Moving drives lie along the outside of a walking exoskeleton's right thigh. Clothes and fingers must be kept out of them.

Datum: hip centre; x forward, y outboard, z up along the thigh.
- An inner cover meets this one at y = 22.
- M4 posts end at (x, z, y): (−16, −137, 95), (54, −370, 80), (−71, −88, 96), (72, −247, 81.5). Screw heads must not stand proud.
- When standing, the drives reach y = 98 near z −50 and y = 92 near z −190. A nut at the hip centre ends at y = 90.
- Above z −62 the pelvis passes close in front and behind; only the joint itself needs covering.
- The knee, at z −450, folds 105°, and the calf comes up behind it.
- The knee's drive comes out at the rear near z −375, at y = 51, and its lower end comes up as the knee folds.
- Keep within y = 115, for the machine's width.
- Light, glossy black, wiped clean. 20 a year.

A large, light shell at 20 a year suits vacuum forming: one simple tool and ABS sheet, with no steel mould. The wall is 2 mm, and all sides have 3° of draft so that the shell lifts off its form.

It runs from z −476 up to an ear at z 26 that covers the hip joint. In front of and behind the ear the shell is cut away for the pelvis. The lower rear corner is cut back with rounded edges, so the calf can fold in. Above it a window in the rear side, from z −420 to −296 and y 22 to 70, lets the knee's drive out.

Left open, this window misses the first need: fingers and clothes can reach the knee's drive through an opening 124 mm long and 48 mm wide, and be crushed as the knee folds. So a tough stretch gaiter, coated to be wiped clean, closes the window and the cut corner. It is bonded 15 mm wide inside this cover's edge. The window is open toward the inner cover, whose corner is cut back too, so the gaiter is also held on the inner cover's edge and on both of the calf's covers, with hook and loop, so that all of them still come off. The designers of those three covers are asked for hook tape, 20 mm wide, inside their edges; outside, it would stand in the way of the folding calf. The calf's outer cover goes on last, with the gaiter already pressed on it. At the leg's longest setting the knee stands 40 mm further from this cover and 30 mm further from the calf's, 70 mm in all, so the gaiter is cut for the wearer's setting. It goes slack as the knee folds: before anyone wears the machine it must be tried over the whole 105°, and no fold of it may reach the drive or be caught between the covers. The gaiter is sewn to a pattern taken from the fitted covers with the knee straight. The model below is the shell alone and lacks it; without the gaiter nobody may wear the machine.

The outside stands at most about 84 mm over the parting, y = 106, which clears the drives and stays inside 115. The top is formed as a sleeve 4 mm proud, and the flank is a raised panel with a crease along each side.

At the four posts the shell dips in conical seats, 11 mm across at the floor. The cone's slope still releases from the form. At all four posts the screw heads sit below the surface. At the post (54, −370) the flank slopes: with the post ending at y = 80 the seat would be only 2.1 mm deep, and an M4 button head, 2.2 mm high, would stand up to about 0.6 mm proud. So the post's designer is asked for a post 55 mm long instead of 60, which ends at y = 75, and the cover is drawn to suit it. The seat is 7.1 mm deep, and the head lies about 4.4 mm below the surface.

The part in FreeCAD (millimetres):

```python
"""Right outer thigh cover, lying on its parting: x runs up the thigh from the hip centre, y backward, and z outboard from the brief's y = 22."""

import math
import FreeCAD as App
import Part
from FreeCAD import Vector

THIGH_STEP = 20
CLEAR = {3: 3.4, 4: 4.5, 5: 5.5, 6: 6.6, 8: 8.4}
KNEE_BASE = (-60, 59, -117)
MEMBER_W = 30
THIGH_W = 35
FACE = MEMBER_W / 2
THIGH_FACE = THIGH_W - FACE
COVER_WALL, COVER_DRAFT, DIMPLE_D, DIMPLE_SLOPE = 2, 3, 11, 48
THIGH_PARTING, THIGH_BOTTOM, THIGH_TOP, THIGH_BAND_Z, THIGH_BAND = 22, -476, -62, -118, 4
HIP_EAR = [(THIGH_TOP, -72, 14), (26, -46, 42), (26, 50, 42), (THIGH_TOP, 70, 14)]  # z, x, radius
THIGH_ROWS = ((-504, 12, 68, 38, 40), (-445, -8, 76, 52, 49), (-400, -32, 79, 59, 56), (-340, -72, 85, 69, 63), (-290, -97, 89, 75, 65),
              (-180, -109, 93, 79, 65), (-120, -105, 93, 80, 63), (-60, -88, 90, 79, 61), (56, -74, 78, 70, 58))  # outer, then inner height
THIGH_PANEL = ((-362, -40, 62, 69), (-290, -60, 72, 79), (-180, -62, 78, 83), (-100, -62, 78, 82))  # the raised flank, with a crease down each side
LEG_FULL, LEG_EDGE = (5.2, 4.5), 10
# Posts: x, z, y of the face that they stand on, length. The one at (54, -370) is short, so that its screw's head sinks into the sloping flank
THIGH_POSTS = [(-16, KNEE_BASE[2] - THIGH_STEP, 75, 20), (54, -370, THIGH_FACE, 55)]
COVER_TIES = [(-71, -88, -34, 130), (72, -247, -28.5, 110)]  # spacers from the inner cover to the outer
X, Y, Z = Vector(1, 0, 0), Vector(0, 1, 0), Vector(0, 0, 1)


def outline(corners, z):
    """The face at height z inside a polygon of (x, y) or (x, y, corner radius)."""
    points, arcs = [Vector(c[0], c[1], z) for c in corners], []
    for k, (p, corner) in enumerate(zip(points, corners)):
        radius = corner[2] if len(corner) > 2 else 0
        if not radius:
            arcs.append([p])
            continue
        a = (points[k - 1] - p).normalize()
        b = (points[(k + 1) % len(points)] - p).normalize()
        half = math.acos(max(-1, min(1, a.dot(b)))) / 2
        reach = radius / math.tan(half)
        arcs.append([p + a * reach, p + (a + b).normalize() * (radius / math.sin(half) - radius), p + b * reach])
    edges = []
    for arc, following in zip(arcs, arcs[1:] + arcs[:1]):
        if len(arc) == 3:
            edges.append(Part.Arc(*arc).toShape())
        if (following[0] - arc[-1]).Length > 1e-6:
            edges.append(Part.makeLine(arc[-1], following[0]))
    return Part.Face(Part.Wire(edges))


def between(rows, x):
    """The row at x, on curves that pass through all rows and never overshoot them."""
    rates = [[(v - u) / (b[0] - a[0]) for u, v in zip(a, b)] for a, b in zip(rows, rows[1:])]
    slopes = [rates[0], *([2 * p * q / (p + q) if p * q > 0 else 0 for p, q in zip(a, b)] for a, b in zip(rates, rates[1:])), rates[-1]]
    k = min(max(sum(r[0] <= x for r in rows) - 1, 0), len(rows) - 2)
    h = rows[k + 1][0] - rows[k][0]
    t = (x - rows[k][0]) / h
    return [(1 + 2 * t) * (1 - t) ** 2 * a + t * (1 - t) ** 2 * h * p + t * t * (3 - 2 * t) * b + t * t * (t - 1) * h * q
            for a, b, p, q in zip(rows[k], rows[k + 1], slopes[k], slopes[k + 1])]


def arch(x, y0, y1, high, full, count=21, fine=400, below=4):
    """Evenly spaced points over a section, from y1 to y0. full: 2 is an ellipse, 6 nearly square, behind and ahead of the apex."""
    middle, half, lean, points = (y0 + y1) / 2, (y1 - y0) / 2, math.tan(math.radians(COVER_DRAFT)), []
    for k in range(fine + 1):
        c, s = math.cos(k * math.pi / fine), math.sin(k * math.pi / fine)
        n = full[1] if c > 0 else full[0]
        reach = (abs(c) ** n + abs(s) ** n) ** (-1 / n)
        z = (high + below) * reach * s - below
        points.append(Vector(x, middle + (half - z * lean) * reach * c, z))
    run = [0]
    for a, b in zip(points, points[1:]):
        run.append(run[-1] + (b - a).Length)
    spaced = []
    for k in range(count):
        s = run[-1] * k / (count - 1)
        i = min(sum(r <= s for r in run), fine) - 1
        spaced.append(points[i] + (points[i + 1] - points[i]) * ((s - run[i]) / (run[i + 1] - run[i])))
    return spaced


def skin(rows, edge, full, wall):
    """A drafted mound on z = 0 through rows (x, y0, y1, height), its ends rounded by edge; with a wall, the room inside it."""
    x0, x1, lean = rows[0][0], rows[-1][0], math.tan(math.radians(COVER_DRAFT))
    end = [(edge * (1 - math.cos(a)), edge * (1 - math.sin(a))) for a in map(math.radians, (0, 22, 45, 68, 90))]
    for k in range(4):
        end.append((end[-1][0] + min(0.4 * edge * 1.35 ** k, 16), 0))
    clear = x1 - x0 - 2 * end[-1][0]
    steps = max(round(clear / 15), 2)
    stations = [*((x0 + x, inset) for x, inset in end), *((x0 + end[-1][0] + clear * k / steps, 0) for k in range(1, steps)), *((x1 - x, inset) for x, inset in end[::-1])]
    grid = []
    for x, inset in stations:
        _, y0, y1, high = between(rows, x)
        grid.append([p + X * (p.z * lean * (1 - 2 * (x - x0) / (x1 - x0))) for p in arch(x, y0 + inset, y1 - inset, high - inset, full)])
    last, wires = len(grid) - 1, []
    for i, section in enumerate(grid):
        points = []
        for j, p in enumerate(section):
            along = grid[min(i + 1, last)][j] - grid[max(i - 1, 0)][j]
            across = section[min(j + 1, len(section) - 1)] - section[max(j - 1, 0)]
            inward = Vector(1 if i == 0 else -1, 0, -lean) if i in (0, last) else along.cross(across)
            points.append(p + inward.normalize() * wall)
        curve = Part.BSplineCurve()
        curve.interpolate(Points=points, Parameters=[float(k) for k in range(len(points))])
        wires.append(Part.Wire([curve.toShape(), Part.makeLine(points[-1], points[0])]))
    loft = Part.makeLoft(wires, True, False, False, 8)
    # a common flat underside, a little below the parting
    return loft.common(Part.makeBox(1000, 1000, 500, Vector(-700, -500, -2)))


def oblong(x0, x1, y0, y1, radius=0):
    return [(x0, y0, radius), (x1, y0, radius), (x1, y1, radius), (x0, y1, radius)]


# The cut corner and the window for the knee's drive, both to be closed by a stretch gaiter, which isn't drawn here; then the room for the pelvis
THIGH_OPENINGS = [([(-500, -70), (-500, 40), (-424, 26, 24), (-384, -70)], 120), (oblong(-420, -296, -110, 0), 70),
                  ([(THIGH_TOP, -130), *HIP_EAR, (THIGH_TOP, 130), (90, 130), (90, -130)], 120)]

rows = tuple(row[:4] for row in THIGH_ROWS)
# the thigh's upper sleeve is formed with the cover below it
sleeve = (between(rows, THIGH_BAND_Z), rows[-2], (rows[-1][0] + LEG_EDGE, *rows[-1][1:]))
sleeve = tuple((x, y0 - THIGH_BAND, y1 + THIGH_BAND, high + THIGH_BAND) for x, y0, y1, high in sleeve)
SKINS = [(rows, LEG_EDGE, LEG_FULL), (sleeve, LEG_EDGE, LEG_FULL), (THIGH_PANEL, LEG_EDGE, (6, 6))]
SEATS = [Vector(z, x, y - THIGH_PARTING + length) for x, z, y, length in THIGH_POSTS + COVER_TIES]


def mound(wall):
    """A cover's outside with its screw dimples; with a wall, its inside, over which it is formed."""
    slope = math.radians(DIMPLE_SLOPE)
    radius, tall = DIMPLE_D / 2 + wall * math.tan(math.pi / 4 - slope / 2), 24
    first, *others = [skin(*form, wall) for form in SKINS]
    part = first
    for other in others:
        part = part.fuse(other)
    for at in SEATS:
        part = part.cut(Part.makeCone(radius, radius + tall * math.tan(slope), tall, at + Z * (COVER_WALL - wall), Z))
    return part


def cover():
    part = mound(0).common(Part.makeBox(500 - THIGH_BOTTOM, 1000, 500, Vector(THIGH_BOTTOM, -500, 0)))
    part = part.cut(mound(COVER_WALL))
    for corners, top in THIGH_OPENINGS:
        part = part.cut(outline(corners, -1).extrude(Z * (top - THIGH_PARTING + 1)))
    for at in SEATS:
        part = part.cut(Part.makeCylinder(CLEAR[4] / 2, COVER_WALL + 2, at - Z, Z))
    return part


piece = cover()

result = piece.mirror(Vector(0, 0, 0), Y)
Part.show(result)
```
